The imaging cabinet's door needs an inner panel that closes its outer skin and carries all fittings. The skin is 1.5 mm aluminium, 508 wide and 437 high, with 25 mm outside corners and sides 26 mm deep; top, bottom and back are open.

Positions are from the door's middle, left and right as seen from the front, and from the foot of the front, 3 mm below the door:

- two hinges: M3 screws 241.5 left, at 68, 85, 102 and 378, 395, 412
- magnet's strike: two M3, 213 right, at 273.5 and 306.5
- safety switch's tongue: two M4, 204.5 right, at 351 and 363
- stay's lug, 24 × 3 mm, coming through 114 left, at 406.5
- M4 earth stud: 170 left, at 385
- foam seal: 466 × 389 outside, centred at 236.5, needs a flat face

Someone leaning on the open door's edge with 100 N loads each hinge with (100 × 508 + 23.5 × 254)/310 = 183 N. 300 a year.

Skin and panel together should act as a closed box, because each hinge brings 183 N into one edge of the door. The panel is therefore a shallow channel: a flat back with top and bottom flanges that run 24.5 mm forward to the skin's inner face. Their front corners are cut to 23.5 mm, the skin's inside radius. Once welded round, they also close the door's ends.

It is aluminium 5052-H32, 2 mm thick, which can be welded to the skin and bends to an inside radius of one thickness. Laser and brake suit 300 a year. Powder coating follows, with threads masked, and also the seat round the earth stud, where the terminal needs bare metal.

The back is flat up to 436 mm. The seal's outer edge is at 431, so the foam lies wholly on flat metal.

Clinch nuts sit in 4.2 mm holes for M3 and 5.4 mm holes for M4, since nobody can reach a loose nut inside the finished door. The lug passes a slot of 24.3 × 3.3 mm.

CAD program (build123d, mm):

```python
"""Door liner. Its flanges close the door's top and bottom."""

import math
from build123d import *

WIDTH = 508
DEPTH = 381
FOOT_H = 10
LEAN = 7
REAR, CORNER_R, HEADER_Z = 201, 25, 443
T = 1.5
THIN = 1
THICK = 2
BULKHEAD_X = 154
OPENING_W = 440
LINTEL_Z = 418
DOOR_T, DOOR_GAP, KNUCKLE = 26, 3, 7
HINGE_Z = (60, 370)
LEAF_HOLE_Y = 12.5
LEAF_HOLES = (8, 25, 42)
SWITCH_Z = 325
SWITCH_W = 31
SWITCH_SLOT = 14
CATCH_Z = 290
STRIKE_PITCH = 33
STAY_Z = 405
STAY_ENDS = ((40, 114), (55, 14))
RIB_T = 3
TONGUE_W = 24
TRAY_Z = 76
CASE_H = 130
FIT = 0.3
CLINCH_M3 = 4.2
CLINCH_M4 = 5.4
HALF = WIDTH / 2
COS = math.cos(math.radians(LEAN))
FRAME_X, DOOR_H, JAMB_Y = DOOR_T + KNUCKLE, HEADER_Z - 2 * DOOR_GAP, -OPENING_W / 2
FRONT_X = REAR - DEPTH - FRAME_X / COS
CASE_Z = TRAY_Z + T + FOOT_H
LID_Z = CASE_Z + CASE_H + THIN
X, Y, Z = Vector(1, 0, 0), Vector(0, 1, 0), Vector(0, 0, 1)


def place(origin, way, along=None):
    return Location(Plane(origin, x_dir=along, z_dir=way))


def moved(places, rise=0, frame=Location(), flip=False):
    """The same places in another frame, raised along their own axes and perhaps turned over."""
    return [frame * p * Pos(0, 0, rise) * Rot(180 * flip, 0, 0) for p in places]


def grid(xs, ys, z=0, way=Z):
    return [place((x, y, z), way, X) for x in xs for y in ys]


def both(size):
    return -size / 2, size / 2


FRONT = Pos(FRONT_X, 0, FOOT_H) * Rot(0, LEAN, 0)
STRIKER = place((DOOR_T, JAMB_Y + 7, CATCH_Z), X, Z)
ACTUATOR = place((DOOR_T, JAMB_Y + SWITCH_W / 2, SWITCH_Z + SWITCH_SLOT), X, Z)
CASE = Pos(0, 0, CASE_Z)
LID = Pos(0, 0, LID_Z)
EARTHS = {  # a stud for each end of each earth lead; host: its frame, its thickness, places
    "Bulkhead": (Location(), T, [place((BULKHEAD_X + T, y, 160), X, -Z) for y in (-190, -165, -140, -115)]),
    "Rear cover": (Location(), T, [place((REAR, -100, 130), -X, -Z)]),
    "UV case": (CASE, T, [place((108, y, T), Z, Y) for y in (-70, 90)]),
    "Top frame": (LID, THIN, [place((113, 155, -THIN), -Z, -X)]),
    "Front frame": (FRONT, T, [place((FRAME_X + T, 190, LINTEL_Z + 12), X, -Z)]),
    "Door liner": (FRONT, THICK, [place((DOOR_T, 170, 385), X, -Z)]),
}
DOOR_SCREWS = [place((DOOR_T, HALF - LEAF_HOLE_Y, z + dz), X) for z in HINGE_Z for dz in LEAF_HOLES]
STRIKE_HOLES = grid(both(STRIKE_PITCH), [0])
ACTUATOR_HOLES = grid((12, 24), [0])
LINER_SCREWS, ACTUATOR_SCREWS = DOOR_SCREWS + moved(STRIKE_HOLES, frame=STRIKER), moved(ACTUATOR_HOLES, frame=ACTUATOR)


def bent(plane, points, t, length):
    """Sheet whose middle follows the points, with an inside radius of its thickness."""
    with BuildPart() as sheet:
        with BuildSketch(plane):
            with BuildLine():
                FilletPolyline(*points, radius=1.5 * t)
            trace(line_width=t)
        extrude(amount=length / 2, both=True)
    return sheet.part


def channel(plane, width, height, t, length):
    side = (width - t) / 2
    return bent(plane, [(-side, height), (-side, t / 2), (side, t / 2), (side, height)], t, length)


def drills(places, d, reach=4):
    return [p * Solid.make_cylinder(d / 2, 2 * reach, Plane.XY.offset(-reach)) for p in places]


def stud_holes(host):
    return drills(EARTHS[host][2], 4)


def nose(back, inset):
    """Plan of the rounded front, from its face to x = back."""
    with BuildSketch() as plan:
        with Locations((inset, 0)):
            Rectangle(back - inset, WIDTH - 2 * inset, align=(Align.MIN, Align.CENTER))
        fillet(plan.vertices().group_by(Axis.X)[0], CORNER_R - inset)
    return plan.sketch


with BuildPart() as liner:
    add(channel(Plane((DOOR_T, 0, HEADER_Z / 2), x_dir=Z, z_dir=-Y), DOOR_H, DOOR_T - T, THICK, WIDTH - 2 * T))
    with BuildSketch():
        add(nose(DOOR_T, T))
    extrude(amount=HEADER_Z, mode=Mode.INTERSECT)
    with Locations((DOOR_T, STAY_ENDS[0][1], STAY_Z + RIB_T / 2)):
        Box(4 * T, TONGUE_W + FIT, RIB_T + FIT, mode=Mode.SUBTRACT)
    add(drills(LINER_SCREWS, CLINCH_M3) + drills(ACTUATOR_SCREWS, CLINCH_M4) + stud_holes("Door liner"), mode=Mode.SUBTRACT)

result = liner.part
```
